Design the planet gear for the last reduction stage of a 3 t vehicle's drive wheel.

1. It meshes with an 18-tooth sun and a 90-tooth internal ring: module 2, 20° pressure angle. Its axis is 54 mm from the sun's.
2. It turns on a drawn-cup needle bearing, 32 mm outside and 26 mm wide, which needs a tight bore to hold its shape.
3. The walls on either side are 32 mm apart, and each carries a 1 mm hardened thrust washer, 42 mm across, that the gear runs against.
4. Each mesh carries 2.7 kN at rated torque and 5.3 kN at peak. The sun and the ring load opposite flanks of a tooth in turn, and the wheel runs both ways.
5. It is packed in semi-fluid grease.
6. Three per wheel, 600 a year.

The centre distance fixes the teeth: 54 mm less the sun's 18 mm leaves a pitch radius of 36 mm, so 36 teeth and 76 mm over the tips. Between the washers there are 30 mm; a width of 29.7 mm leaves 0.3 mm of play and uses nearly all the room for tooth face.

At peak the root stress is about 5,300 / (29.7 × 2 × 0.38) = 235 N/mm², and it reverses, since sun and ring bend each tooth opposite ways. That calls for a hard skin on a tough core: 16MnCr5, turned, hobbed and carburised.

The bore is ground to 31.97 mm after hardening, so the thin needle cup is pressed round. Both faces are ground too, as they run on the washers. About 17.5 mm of steel between bore and tooth roots keeps the rim stiff, so I leave it solid.

The part in build123d (millimetres):

```python
"""Second planet."""

import math
from collections import namedtuple
from build123d import *

Gear = namedtuple("Gear", "module teeth backlash")
Bearing = namedtuple("Bearing", "bore outside width")
TIGHT = 0.03
EDGE = 0.5
PRESSURE_ANGLE = 20
PLANET_2 = Gear(2, 36, 0.08)
PLANET_2_W = 29.7
NEEDLES_2 = Bearing(25, 32, 26)


def pitch_radius(gear):
    return gear.module * gear.teeth / 2


def tip_diameter(gear, internal=False):
    return gear.module * (gear.teeth + (-2 if internal else 2))


def profile(origin, *corners):
    """The (radius, z) points of a turned section, from its corners (diameter, station, chamfer if any)."""
    sharp, points = [(c[0] / 2, c[1] - origin) for c in corners], []
    for k, (corner, p) in enumerate(zip(corners, sharp)):
        if len(corner) == 2:
            points.append(p)
            continue
        for q in (sharp[k - 1], sharp[(k + 1) % len(sharp)]):
            share = corner[2] / math.dist(p, q)
            points.append((p[0] + share * (q[0] - p[0]), p[1] + share * (q[1] - p[1])))
    return points


def ring_profile(bore, outside, width, edge=EDGE):
    return profile(0, (bore, 0, edge), (outside, 0, edge), (outside, width, edge), (bore, width, edge))


def section(points):
    with BuildSketch(Plane.XZ) as sketch:
        Polygon(*points, align=None)
    return sketch.sketch


def gap_flank(gear, internal=False):
    """One involute flank of the tooth gap that lies on the x axis, from its inner end outward."""
    pitch, angle = pitch_radius(gear), math.radians(PRESSURE_ANGLE)
    base = pitch * math.cos(angle)
    inner = pitch - 1.25 * gear.module
    outer = pitch + 1.25 * gear.module
    start, points = max(inner, base), []
    for k in range(9):
        radius = start + (outer - start) * (k / 8) ** 1.5
        roll = math.acos(min(base / radius, 1))
        unwound = (math.tan(roll) - roll) - (math.tan(angle) - angle)
        half = math.pi / (2 * gear.teeth) + gear.backlash / (2 * pitch) + (-unwound if internal else unwound)
        points.append((radius * math.cos(half), radius * math.sin(half)))
    root = [(points[0][0] * inner / start, points[0][1] * inner / start)] if start > inner else []
    return root, points


def tooth_gaps(gear, z, internal=False):
    """All the gaps of a gear, which has a tooth on the x axis."""
    root, flank = gap_flank(gear, internal)
    with BuildSketch() as gap:
        with BuildLine():
            Spline(*flank)
            Polyline(flank[0], *root, ((root or flank)[0][0], 0))
            mirror(about=Plane.XZ)
            Line(flank[-1], (flank[-1][0], -flank[-1][1]))
        make_face()
    with BuildSketch(Plane.XY.offset(z)) as gaps:
        with PolarLocations(0, gear.teeth, start_angle=180 / gear.teeth):
            add(gap.sketch)
    return gaps.sketch


SECOND_PLANET = ring_profile(NEEDLES_2.outside - TIGHT, tip_diameter(PLANET_2), PLANET_2_W)
blank = SECOND_PLANET
gear = PLANET_2
start = 0
width = PLANET_2_W

with BuildPart() as wheel:
    revolve(section(blank), Axis.Z)
    extrude(tooth_gaps(gear, start), amount=width, mode=Mode.SUBTRACT)

result = wheel.part
```
